A crank of 20 mm radius rocks a bank of spray lances through a lever of 35 mm, and a link has to join the two. Its pins are 80 mm apart, stainless and 8 mm in diameter, and crank and lever leave a gap of 5 mm for it. At 30 turns a minute it pushes and pulls with up to 500 N, and for a moment with several times that if a lance jams near dead centre. Nobody will grease it, spray and dust reach it, and 200 are wanted a year.

Without grease, the eyes have to run dry. Phosphor bronze stands the spray, but eyes reamed straight to the pins' size won't do: bare bronze needs grease, and dry on a stainless pin it wears fast and may seize. So both eyes are 10 H7, for pressed-in bronze bushes with a PTFE lining, 8 mm inside, 10 mm outside and 4 mm long.

The plate is 4 mm thick, which leaves 0.5 mm on each side in the gap. On 8 × 4 mm, 500 N is a pressure of 16 MPa. The lever's eye only swings, but the crank's eye turns right round its pin, at 0.013 m/s. A lined bush bears that dry; bare bronze doesn't.

A width of 18 mm with round ends puts 4 mm of metal round each eye. The net section is 32 mm², and 500 N gives 16 MPa. A jam at several times the force does no harm. The link is short and thick enough not to buckle.

The outline is laser-cut. Both eyes are then reamed in one jig, since their distance sets the middle of the lances' swing. The bushes are pressed in last, flush with the plate.

CAD program (CadQuery, mm):

```python
"""Sway link."""

import cadquery as cq

link_eye = 10  # H7, for pressed-in bushes 8 x 10 x 4 with a PTFE lining
link_length = 80
link_t = 4

link = (
    cq.Workplane("XY")
    .center(link_length / 2, 0)
    .slot2D(link_length + 18, 18)
    .extrude(link_t / 2, both=True)
    .cut(
        cq.Workplane("XY")
        .pushPoints([(0, 0), (link_length, 0)])
        .circle(link_eye / 2)
        .extrude(link_t, both=True)
    )
)

result = link
```
